A laser scanner stands on a plate deep inside a robot, and its own screws go in from below, where nobody can reach once the robot is built. Design what goes between, so that the scanner can be released and lifted out from above.

Datum: the scanner's axis on the plate's top face. The scanner is 76 mm across, weighs 190 g and has four M3 threads in its underside at x and y = ±22. Its lead leaves downward at (0, 22) through a 14 mm hole. The plate has M3 threads on a 44 mm radius at 0, 120 and 240 degrees, and 6.6 mm holes under the scanner's four threads.

The beam leaves 34 mm above the scanner's base and must clear a slit that runs from 23 to 45 mm above the plate, by 7 mm at least. A deck above will be cut to suit your outline, so keep it small. Indoors; 150 a year.

The scanner is first screwed to this adapter on the bench, from below, and the adapter is then screwed down from above. Flat 2 mm galvanised sheet is enough for 190 g, and laser cutting gives the whole part with no bend.

The outline is the scanner's own 76 mm circle with three ears, 12 mm wide, that reach 50 mm from the axis. Only the ears show beside the scanner, so a screwdriver meets all three screws from above, and the opening in the deck stays smaller than a full 100 mm disc would need.

Four 3.4 mm holes match the scanner's threads. The screw heads below the sheet sink into the plate's 6.6 mm holes, so the adapter lies flat. A 14 mm hole passes the lead.

The beam ends up 36 mm above the plate, 13 mm from the slit's lower edge and 9 from the upper.

The model, in build123d:

```python
"""Lidar adapter."""

from build123d import *

CLEAR = {3: 3.4, 4: 4.5, 5: 5.5, 6: 6.6, 8: 9}  # ISO 273 clearance holes
SHEET_T = 2
LIDAR_D = 76
LIDAR_SCREWS = 44
LIDAR_LEAD = (0, 22)
LIDAR_LEAD_D = 14
ADAPTER_R, ADAPTER_EARS, ADAPTER_EAR_W = 44, 3, 12  # the lidar stands on an adapter that is screwed down from above


def grid(dx, dy, at=(0, 0)):
    return [(at[0] + i * dx / 2, at[1] + j * dy / 2) for j in (-1, 1) for i in (-1, 1)]


def turned(points, *angles):
    return [tuple(Vector(p).rotate(Axis.Z, a))[:2] for a in angles for p in points]


def holes(points, d):
    """Holes in the sketch being built."""
    with Locations(*points):
        Circle(d / 2, mode=Mode.SUBTRACT)


def adapter_outline(play=0):
    """The lidar adapter with its ears; with play, the opening through which it lifts out."""
    with BuildSketch() as outline:
        Circle(LIDAR_D / 2 + play)
        with PolarLocations(ADAPTER_R / 2, ADAPTER_EARS):
            SlotCenterToCenter(ADAPTER_R, ADAPTER_EAR_W + 2 * play)
        fillet(outline.vertices().filter_by(lambda v: abs(Vector(v).length - LIDAR_D / 2 - play) < 0.01), 2)
    return outline.face()


LIDAR_FIXINGS, ADAPTER_SCREWS = grid(LIDAR_SCREWS, LIDAR_SCREWS), turned([(ADAPTER_R, 0)], *range(0, 360, 360 // ADAPTER_EARS))

with BuildPart() as adapter:
    with BuildSketch():
        add(adapter_outline())
        holes([LIDAR_LEAD], LIDAR_LEAD_D)
        holes(LIDAR_FIXINGS + ADAPTER_SCREWS, CLEAR[3])
    extrude(amount=SHEET_T)

result = adapter.part
```
